Water from a pool cleaner's pump leaves through this guard at the rear of the deck. Positions are x from the centre plane, y rearward and z up from the pool floor.

- The pump axis is upright at y 140. Its turning parts end at z 158.5, and no finger may reach them.
- Up to 13 m³/h comes through a 65 x 36 mm opening centred at y 150, and should leave up and rearward.
- The seat is flat at z 200 as far as y 123.5, then falls by 0.634 mm per mm.
- The pocket round the seat is 86.6 x 68.2 mm with 24 mm corners, on a plane tilted 31 degrees rearward and centred at y 145, z 190.7.
- Pilot holes for 2.9 mm screws are at x ±28, y 109. A lid leaves 7 mm of height there.
- Sun and chlorinated water.
- Make 200,000 a year.

Finger safety sets the openings, and the jet wants as little in its way as possible. Nine vanes about 1 mm thick at 7 mm pitch leave gaps of 6 mm at most. Three cross vanes at 8 mm pitch join them lower down and close the long slots against a fingertip. The main vanes run fore and aft, and the frame's front wall leans rearward to a rim tilted 37.5 degrees, so the water leaves up and rearward.

The frame is 86 x 67.6 mm at its base and narrows to 69 x 45.5 mm at the rim. Its walls are 1.5 to 1.9 mm at the foot, which is cut to the seat's flat and slope. Above that, the leaning front thickens from 2.5 mm to nearly 4 mm at the rim, and the sides to 3 mm. As drawn, these places would show sink marks and cool slowly; they must be hollowed from below to 2 mm before the mould is cut. Two tabs, 2 mm thick, run forward to the screws and stay under the lid with their screw heads.

ASA stands the sun. The piece is injection moulded: the core forms the vanes from below, and blades of the cavity reach down to the cross vanes, so no slide is needed. The main vanes thicken upward, which frees the core but, if they did so all the way, would trap each of these blades by 0.04 mm a side. Just above the cross vanes the main vanes therefore thicken downward instead, with 0.1 mm more on each side at the cross vane's top.

The part in FreeCAD (millimetres):

```python
"""Outlet grille."""

import math
import FreeCAD as App
import Part
from FreeCAD import Vector

SIDES = (-1, 1)  # left, right
CLEAR = 3.2
DECK_Z = 200
OUTLET_BASE = App.Placement(Vector(0, 145, 190.7), App.Rotation(Vector(1, 0, 0), -31))
OUTLET_RIM = App.Placement(Vector(0, 150, 197.4), App.Rotation(Vector(1, 0, 0), -37.5))
OUTLET_BASE_SIZE, OUTLET_RIM_SIZE = (86, 67.6, 24), (69, 45.5, 20)
VANES, VANE_PITCH, VANE_SINK = 9, 7, 2.1
CROSS_VANES, CROSS_VANE_W, CROSS_VANE_SINK = (141, 149, 157), (VANES - 1) * VANE_PITCH, 5.5
SEAT_Y, SEAT_FALL = 123.5, 0.634
GRILLE_SCREWS = [(s * 28, 109) for s in SIDES]


def outline(x0, x1, y0, y1, r=0, grow=0.0):
    """A closed wire round a rectangle with corners of radius r, grown outward."""
    x0, x1, y0, y1 = x0 - grow, x1 + grow, y0 - grow, y1 + grow
    if not r:
        return Part.makePolygon([Vector(x0, y0, 0), Vector(x1, y0, 0), Vector(x1, y1, 0), Vector(x0, y1, 0), Vector(x0, y0, 0)])
    r += grow
    m = r * (1 - math.sqrt(0.5))
    turns = [
        (Vector(x0, y0 + r, 0), Vector(x0 + m, y0 + m, 0), Vector(x0 + r, y0, 0)),
        (Vector(x1 - r, y0, 0), Vector(x1 - m, y0 + m, 0), Vector(x1, y0 + r, 0)),
        (Vector(x1, y1 - r, 0), Vector(x1 - m, y1 - m, 0), Vector(x1 - r, y1, 0)),
        (Vector(x0 + r, y1, 0), Vector(x0 + m, y1 - m, 0), Vector(x0, y1 - r, 0)),
    ]
    edges = []
    for (start, middle, end), following in zip(turns, turns[1:] + turns[:1]):
        edges.append(Part.Arc(start, middle, end).toShape())
        edges.append(Part.LineSegment(end, following[0]).toShape())
    return Part.Wire(edges)


def centred(width, length, r=0, at=(0, 0)):
    return at[0] - width / 2, at[0] + width / 2, at[1] - length / 2, at[1] + length / 2, r


def drafted(corners, narrow, wide, draft, on=App.Placement()):
    """Of the given size at the height narrow, and wider by the draft toward the height wide."""
    wires = []
    for z, grow in ((narrow, 0), (wide, draft * abs(wide - narrow))):
        wire = outline(*corners, grow)
        wire.Placement = on * App.Placement(Vector(0, 0, z), App.Rotation())
        wires.append(wire)
    return Part.makeLoft(wires, True, True)


def rim_slab(z0, z1):
    """All between two heights over the outlet's rim plane."""
    return Part.makeBox(100, 100, z1 - z0, Vector(-50, -50, z0)).transformed(OUTLET_RIM.toMatrix())


def under_seat():
    """All under the faces on which the outlet grille stands."""
    side = [(60, 100), (220, 100), (220, DECK_Z - SEAT_FALL * (220 - SEAT_Y)), (SEAT_Y, DECK_Z), (60, DECK_Z), (60, 100)]
    return Part.Face(Part.makePolygon([Vector(-200, y, z) for y, z in side])).extrude(Vector(400, 0, 0))


def outlet_ring(plane, size, grow, drop):
    wire = outline(*centred(*size), grow)
    wire.Placement = App.Placement(Vector(0, 0, -drop), App.Rotation()) * plane
    return wire


def grille_room():
    return Part.makeLoft([outlet_ring(OUTLET_BASE, OUTLET_BASE_SIZE, -1.6, 16), outlet_ring(OUTLET_BASE, OUTLET_BASE_SIZE, -2, 1.2),
                          outlet_ring(OUTLET_RIM, OUTLET_RIM_SIZE, -1.8, 2.9), outlet_ring(OUTLET_RIM, OUTLET_RIM_SIZE, -1.7, -2)], True, True)


def grille_slot():
    """In the foot of the front skirt."""
    return Part.makeBox(24, 10, 2, Vector(-12, SEAT_Y - 7 - 5, DECK_Z))


vane_x = [VANE_PITCH * (k - VANES // 2) for k in range(VANES)]
main_vanes = [drafted(centred(1, 80, 0, (x, 0)), -9, 0, 0.013, OUTLET_RIM) for x in vane_x]
# over the cross vanes the main vanes thicken downward, to free the cavity's blades
feet = [drafted(centred(1.2, 80, 0, (x, 0)), 0.1 - VANE_SINK, -CROSS_VANE_SINK - 0.5, 0.013, OUTLET_RIM) for x in vane_x]
cross_room = rim_slab(-12, -CROSS_VANE_SINK).multiFuse(feet)
cross_vanes = [drafted(centred(CROSS_VANE_W, 1.1, 0, (0, y)), 176, 206, 0.011).common(cross_room) for y in CROSS_VANES]
vanes = main_vanes[0].multiFuse(main_vanes[1:] + cross_vanes)
vanes = vanes.common(rim_slab(-9, -VANE_SINK)).removeSplitter()

grille = Part.makeLoft([outlet_ring(OUTLET_BASE, OUTLET_BASE_SIZE, 0.15, 14), outlet_ring(OUTLET_BASE, OUTLET_BASE_SIZE, -0.1, 0),
                        outlet_ring(OUTLET_RIM, OUTLET_RIM_SIZE, 0, 0)], True, True)
lugs = [Part.Face(outline(x - 5, x + 5, y - 4.5, y + 14, 3)).extrude(Vector(0, 0, 2)).translated(Vector(0, 0, DECK_Z)) for x, y in GRILLE_SCREWS]
grille = grille.multiFuse(lugs)
grille = grille.cut(grille_room().cut(vanes))
grille = grille.cut(under_seat())
grille = grille.cut([grille_slot()] + [Part.makeCylinder(CLEAR / 2, 10, Vector(x, y, 195)) for x, y in GRILLE_SCREWS])

result = grille.removeSplitter()
Part.show(result)
```
